This is the buffer vessel of a small DNA gel unit, and it also carries the lid and a docking mains supply. From its left end (x = 0), centreline (y = 0) and the bench (z = 0), it takes a gel tray 108 x 60 mm centred at x = 58.75 with 10 mm of buffer above its seat; two electrode wires at y = ±55.4, z = 7.5, on carriers 106 mm long with fixing holes 75 mm apart at y = ±50.9; two contact pins with 3 mm shanks at y = ±53.5, z = 34.5, collars at x = 146; 2 mm lid pins, each with a 2.2 mm knurl for its lug, at y = 62.5, z = 51.5; and a supply whose 79 mm wide nose stops at x = 119 and whose 120 mm wide body starts at x = 137, with a groove in each side at z = 6.5 that clears the rail's hook by 0.15 mm. The vessel stands on four glued feet, 8 mm wide and 1.5 mm high. Epoxy fills each terminal tower round the pin's tail, up to a glued cap of 15.9 x 14.4 x 1.5 mm. Buffer reaches 50 °C and 300 ml at most, and must never reach the pins; the joined unit, up to 0.8 kg full, is lifted by either end. The yearly need is 3,000.

Warm buffer beside live terminals calls for a vessel with no joint or hole below the liquid, so it is one PC moulding with 2.5 mm walls and 1 degree of draft. A platform at z = 23 carries the tray between 1 mm kerbs and leaves a deep well on each side for a wire. It is hollow below, which keeps its top at 2.5 mm.

Four ribs lead the tray to its seat, and their tops at z = 33 mark the fill level. Each wire enters a terminal tower through a notch whose sill is at z = 42.5, 9.5 mm above the marks. With buffer at the marks, tilting the unit by about 10 degrees, left end up, still brings it to the sill; with 300 ml, which stands some 5 mm higher, about 4 degrees are enough. So epoxy must fill tower and notch before the unit is used. Bosses on the towers hold the pins in a 2.98 mm bore.

Two rails guide the supply. A hook along each, 1.7 mm high at its free end, carries the weight in lifting, so that the pins don't. Studs inside are heat-staked over the carriers, and two lugs at the rear take the lid's pins.

CAD program (build123d, mm):

```python
"""Tank."""

import math
from build123d import *

DRAFT, CORE_DRAFT, COVE = 1, 0.6, 0.7  # COVE: radius of moulded inside corners
SLOPE = math.tan(math.radians(DRAFT))
SIDES = (-1, 1)  # front, with the positive pin, and rear, with the negative
UP = (Align.CENTER, Align.CENTER, Align.MIN)
DOWN = (Align.CENTER, Align.CENTER, Align.MAX)
BASE = 1  # underside of tank and supply above the bench
FOOT_D, FOOT_H = 8, 1.5
WALL = 2.5
WIDTH, HALF, RIM = 117.5, 64, 46.5  # over the flange
EAR_X, EAR_Y = 133.5, 43  # the two terminal towers
FLANGE, FLANGE_T, EDGE = 1.5, 2, 1.2
TOWER_X, TOWER_Y = EAR_X - 0.5, (HALF + EAR_Y) / 2
RIM_PLAN, WALL_PLAN = [[(0, HALF), (x, HALF), (x, EAR_Y), (WIDTH, EAR_Y)] for x in (EAR_X, TOWER_X + FLANGE)]
MID = WIDTH / 2
FLOOR = BASE + WALL
PLATFORM_Z, PLATFORM_HALF, KERB = 23, 32, 1  # its height and kerbs
FILL_Z, GUIDE_T, GUIDE_LEAD = 33, 1.6, 3.2  # four ribs lead the tray to its seat, and their tops mark 230 ml
TOWER_ROOM = (TOWER_X + FLANGE - WIDTH - WALL, HALF - EAR_Y - 2 * (FLANGE + WALL))
TOWER_MID, TOWER_FLOOR = TOWER_X - WALL - TOWER_ROOM[0] / 2, 31  # floor
CAP_T, CAP_LAP = 1.5, 1
RAIL_END, RAIL_TOP, RAIL_R, GUSSET_END, GUSSET_TOP = 163, 9, 1.5, 142, 20
RAIL_Y, LEDGE_Y, LEDGE_Z, LEDGE_FLARE = 59.7, 36, 3.4, 6  # ledges stiffen the rails, and their flared ends catch the supply's plinth
HOOK_Y = 58.3
HOOK_Z = 6.5
HOOK_H = 1.7
BOSS_D, BOSS_END = 7.5, 146  # its end
TANK_FEET = [(MID + t * 47, s * 50) for t in SIDES for s in SIDES]
HINGE_X, HINGE_Y, HINGE_H, KNUCKLE_R = EAR_X / 2, 62.5, 5, 2.5
LUG_IN = 19.5
LUG_W = 6
LUG_HOLE = 2.1
PIN_Y, PIN_Z = TOWER_Y, 34.5
SHANK_D, SHANK_L, GRIP, TAIL_D, TAIL = 3, 10, 0.02, 2, 21  # the knurled shank is pressed in warm; the wire is soldered round the tail
WIRE_Y = 55.4
CROSS_Z = 43.5
CROSS_W = 2.4
CARRIER_Z = FLOOR + 1
CARRIER_T = 2
STUD_PITCH, STUD_IN, STUD_D, HEAD_D, HEAD_H = 75, 4.5, 2.4, 4, 1
GEL_L = 60
SUPPLY_X = 119
LENGTH = 71


def plan(corners, inset=0, radius=EDGE, outer=None):
    """An outline symmetric about y = 0, from its rear corners; outer is the radius of the two at the right."""
    with BuildSketch() as outline:
        Polygon(*[(x, -y) for x, y in corners], *corners[::-1], align=None)
        if inset:
            offset(amount=-inset, kind=Kind.INTERSECTION)
        if outer:
            fillet(outline.vertices().group_by(Axis.X)[-1], outer - inset)
        fillet([v for v in outline.vertices() if not outer or v.X < LENGTH - 2 * outer], radius)
    return outline.sketch


def rail_hooks(play=0):
    """The hooks on the cradle's rails or, with play, their grooves; they taper, and close up as the supply comes home."""
    with BuildPart() as hooks:
        with BuildSketch(Plane.YZ.offset(RAIL_END + 2 * play)):
            with Locations(*[(s * (HOOK_Y + WALL), HOOK_Z) for s in SIDES]):
                Rectangle(2 * (WALL + play), HOOK_H + 2 * play)
        extrude(amount=-LENGTH, taper=-CORE_DRAFT)
        if not play:
            chamfer(hooks.edges().group_by(Axis.X)[-1], 0.5)
    return hooks.part


def supply_bay():
    """The room that the supply slides into."""
    with BuildPart() as bay:
        with BuildSketch(Plane.YZ.offset(TOWER_X - EDGE)):
            with Locations((0, LEDGE_Z)):
                Rectangle(2 * RAIL_Y, 2 * RIM, align=(Align.CENTER, Align.MIN))
        extrude(amount=LENGTH, taper=-CORE_DRAFT)
        add(rail_hooks(), mode=Mode.SUBTRACT)
    return bay.part


def above_rails():
    """The room over the cradle's rails and their gussets, and beyond their round ends."""
    start, far, end = TOWER_X - EDGE, RAIL_END + LENGTH, (RAIL_END, RAIL_TOP - (RAIL_END - GUSSET_END) * SLOPE)
    with BuildPart() as above:
        with BuildSketch(Plane.XZ) as side:
            Polygon((start, GUSSET_TOP), (GUSSET_END, RAIL_TOP), end, (RAIL_END, 0), (far, 0), (far, 2 * RIM), (start, 2 * RIM), align=None)
            fillet(side.vertices().sort_by_distance(end)[0], RAIL_R)
        extrude(amount=2 * HALF, both=True)
    return above.part


def tower_room():
    """The room in a terminal tower, and the notch through which the wire comes in above the buffer."""
    with BuildPart() as room:
        with BuildSketch(Plane.XY.offset(RIM)):
            with Locations((TOWER_MID, 0)):
                RectangleRounded(*TOWER_ROOM, 1)
        extrude(amount=TOWER_FLOOR - RIM, taper=CORE_DRAFT)
        with Locations((WIDTH - FLANGE, 0, CROSS_Z - 1)):
            Box(3 * WALL, CROSS_W, 2 * WALL, align=UP)
    return room.part


staked = True

inside, seat = (WIDTH - 2 * (FLANGE + WALL), 2 * (HALF - FLANGE - WALL)), GEL_L / 2 + 0.4
studs = [(MID + t * STUD_PITCH / 2, s * (WIRE_Y - STUD_IN)) for s in SIDES for t in SIDES]
with BuildPart() as tank:
    with BuildSketch(Plane.XY.offset(RIM)):  # cradle
        with Locations((RAIL_END, 0)):
            Rectangle(2 * LENGTH, 2 * (HALF - FLANGE))
    extrude(amount=BASE - RIM, taper=DRAFT)
    split(bisect_by=Plane.YZ.offset(TOWER_X - EDGE))
    add([supply_bay(), above_rails()], mode=Mode.SUBTRACT)
    with BuildSketch():  # between the ledges
        add(plan([(0, LEDGE_Y), (RAIL_END - LEDGE_FLARE, LEDGE_Y), (RAIL_END + LEDGE_FLARE, LEDGE_Y + 2 * LEDGE_FLARE)]))
    extrude(amount=RIM, mode=Mode.SUBTRACT)
    with BuildSketch(Plane.XY.offset(RIM)):  # walls and towers
        add(plan(WALL_PLAN, FLANGE))
    extrude(amount=BASE - RIM, taper=DRAFT)
    with BuildSketch(Plane.XY.offset(RIM)):  # flange; between the towers it stops the supply
        add(plan(RIM_PLAN))
        with Locations((WIDTH, 0)):
            RectangleRounded(2 * (SUPPLY_X - WIDTH), 2 * PLATFORM_HALF, 1)
    extrude(amount=-FLANGE_T)
    with BuildPart(mode=Mode.SUBTRACT) as buffer:
        with BuildSketch(Plane.XY.offset(RIM)):
            with Locations((MID, 0)):
                RectangleRounded(*inside, 2.5)
        extrude(amount=FLOOR - RIM, taper=DRAFT)
        with BuildSketch(Plane.XY.offset(PLATFORM_Z + KERB)):  # platform
            Rectangle(2 * EAR_X, 2 * PLATFORM_HALF)
        extrude(amount=-PLATFORM_Z, taper=-DRAFT, mode=Mode.SUBTRACT)
        fillet(buffer.edges().group_by(Axis.Z)[0], 1)
    with BuildSketch(Plane.XY.offset(PLATFORM_Z + KERB)):  # seat for the tray, between two kerbs
        with Locations((MID, 0)):
            Rectangle(inside[0] - 2 * (RIM - PLATFORM_Z - KERB) * SLOPE, 2 * seat)
    extrude(amount=-KERB, taper=DRAFT, mode=Mode.SUBTRACT)
    with BuildSketch(*[Plane((MID + t * (inside[0] / 2 - RIM * SLOPE), 0, 0), x_dir=(0, -t, 0), z_dir=(-t, 0, SLOPE)) for t in SIDES]):  # guide ribs
        top = seat + GUIDE_LEAD
        Polygon((seat + 0.1, FLOOR - 1), (top + 1.7, FLOOR - 1), (top + 1.2, FILL_Z), (top, FILL_Z), (seat + 0.1, PLATFORM_Z + KERB - 0.2), align=None)
        mirror(about=Plane.YZ)
    extrude(amount=GUIDE_T, both=True)
    with BuildSketch(Plane.XY.offset(BASE)):  # the platform is hollow below
        with Locations((MID, 0)):
            RectangleRounded(inside[0] - 1, 2 * (PLATFORM_HALF - WALL + 0.4), 2)
    extrude(amount=PLATFORM_Z - FLOOR, taper=DRAFT, mode=Mode.SUBTRACT)
    fillet(tank.edges(Select.LAST).group_by(Axis.Z)[-1], COVE)
    with Locations(*[(TOWER_MID, s * TOWER_Y, RIM) for s in SIDES]):
        Box(TOWER_ROOM[0] + 2 * CAP_LAP, TOWER_ROOM[1] + 2 * CAP_LAP, CAP_T, align=DOWN, mode=Mode.SUBTRACT)
    with Locations(*[(0, s * TOWER_Y) for s in SIDES]):
        add(tower_room(), mode=Mode.SUBTRACT)
    with BuildSketch(Plane.XY.offset(BASE)):  # the towers are hollow below their floors
        with Locations(*[(TOWER_MID - 0.5, s * TOWER_Y) for s in SIDES]):
            RectangleRounded(TOWER_ROOM[0], TOWER_ROOM[1] - 1, 1)
    extrude(amount=TOWER_FLOOR - FLOOR, taper=CORE_DRAFT, mode=Mode.SUBTRACT)
    with BuildSketch(Plane.YZ.offset(TOWER_X - 1)):
        with Locations(*[(s * PIN_Y, PIN_Z) for s in SIDES]):
            Circle(BOSS_D / 2)
    extrude(amount=BOSS_END - TOWER_X + 1, taper=DRAFT)
    with Locations(*[Location((BOSS_END, s * PIN_Y, PIN_Z), (0, 90, 0)) for s in SIDES]):
        CounterBoreHole(TAIL_D / 2 + 0.05, (SHANK_D - GRIP) / 2, SHANK_L + 0.5, TAIL)
    with BuildSketch(*[Plane.YZ.offset(HINGE_X + s * (LUG_IN + LUG_W / 2)) for s in SIDES]):  # hinge lugs
        with Locations((HINGE_Y, RIM + HINGE_H)):
            Circle(KNUCKLE_R)
            Rectangle(2 * KNUCKLE_R, HINGE_H, align=(Align.CENTER, Align.MAX))
            Circle(LUG_HOLE / 2, mode=Mode.SUBTRACT)
    extrude(amount=LUG_W / 2, both=True)
    with BuildSketch(Plane.XY.offset(FLOOR)):  # pads and studs for the carriers
        with Locations(*[(x, y + math.copysign(STUD_IN / 2, y)) for x, y in studs]):
            SlotCenterToCenter(STUD_IN, HEAD_D, rotation=90)
    extrude(amount=CARRIER_Z - FLOOR)
    with Locations(*[(x, y, CARRIER_Z) for x, y in studs]):
        Cylinder(STUD_D / 2, CARRIER_T, align=UP)
        with Locations((0, 0, CARRIER_T)):  # the head, or the stock that it is staked from
            d = HEAD_D if staked else STUD_D
            Cylinder(d / 2, HEAD_H * (HEAD_D / d) ** 2, align=UP)
    with Locations(*[(x, y, BASE) for x, y in TANK_FEET]):
        Hole(FOOT_D / 2 + 0.2, FOOT_H - BASE)

result = tank.part
```
